A helicopter blade has a hollow spar, held by two outer straps in a forked grip. This part fills the space between the straps, so that the bolts can't crush the spar.

Datum: the M10 bolt through the grip. Outward is toward the tip.

- 41 mm inward: floor of the fork.
- 29 mm inward: an M6 bolt.
- 21 mm outward: the spar begins, 14 mm thick.
- 34 to 102 mm outward: five M6 bolts, 17 mm apart, through straps and spar.
- The spar's hollow is 11 mm high from 14 mm ahead of the bolt line to 7.2 mm behind it.
- The straps lie flat on the root, 14 mm apart.

The blade pulls 13 kN. All bolts are upright and loaded in shear.

Rain, and constant vibration. 60 a year.

Bolts tightened across a hollow spar would dent its walls and then work loose. The filler gives them solid metal along the whole root.

It has two thicknesses. Between the straps it is a full 14 mm, level with the spar, so that the straps lie flat. Inside the spar it becomes a tongue, 10.8 mm high, which leaves 0.1 mm above and below for adhesive.

The tongue is 20.25 mm wide and 0.5 mm clear of the hollow's rounded ends. It runs 106 mm in, 25 mm past the last bolt. Its two faces offer about 4,000 mm² of bond round the bolt holes. If the bond alone carried the 13 kN, it would see 3.25 MPa.

It is milled from 7075 flat bar, with a step on each face. The holes are 6.1 and 10.1 mm for close-fitting bolts. The inner end stops 2 mm short of the fork's floor, so the bolts, not that floor, place the blade.

CAD program (CadQuery, mm):

```python
"""Root filler. Its tongue is bonded into the spar, so that the strap bolts clamp solid metal.

X runs toward the tip, with the M10 bolt at 129; Y runs back from the bolt line, which is the blade's pitch axis; Z runs up from the underside.
"""

import cadquery as cq

FORK_FROM = 88
LAG_BOLT, BLADE_BOLT, STRAP_BOLTS = 100, 129, [163 + 17 * k for k in range(5)]
BLADE_ROOT = 150
CHORD = 125
BLADE_THICK = 14
PITCH_AXIS = 0.3
SKIN_FROM = 0.37
GLUE = 0.1
SPAR_NOSE = 20
SPAR_WALL = 1.5
SPAR_ROOM = (SPAR_NOSE - PITCH_AXIS * CHORD, (SKIN_FROM - PITCH_AXIS) * CHORD - 1)  # along the chord from the pitch axis

start = FORK_FROM + 2
root_plate = (
    cq.Workplane("XY")
    .polyline([(start, -13), (BLADE_ROOT, -16), (BLADE_ROOT, 16), (start, 13)])
    .close()
    .extrude(BLADE_THICK)
    .edges("|Z")
    .edges("<X")
    .fillet(2)
)

front, back, end = SPAR_ROOM[0] + 4, SPAR_ROOM[1] - 1, STRAP_BOLTS[-1] + 25
tongue = (
    cq.Workplane("XY", origin=(BLADE_ROOT, front, SPAR_WALL + GLUE))
    .box(end - BLADE_ROOT, back - front, BLADE_THICK - 2 * (SPAR_WALL + GLUE), centered=False)
)

filler = (
    root_plate.union(tongue)
    .faces(">Z")
    .workplane(origin=(0, 0, BLADE_THICK))
    .pushPoints([(x, 0) for x in (LAG_BOLT, *STRAP_BOLTS)])
    .hole(6.1)
    .faces(">Z")
    .workplane(origin=(0, 0, BLADE_THICK))
    .pushPoints([(BLADE_BOLT, 0)])
    .hole(10.1)
)

result = filler
```
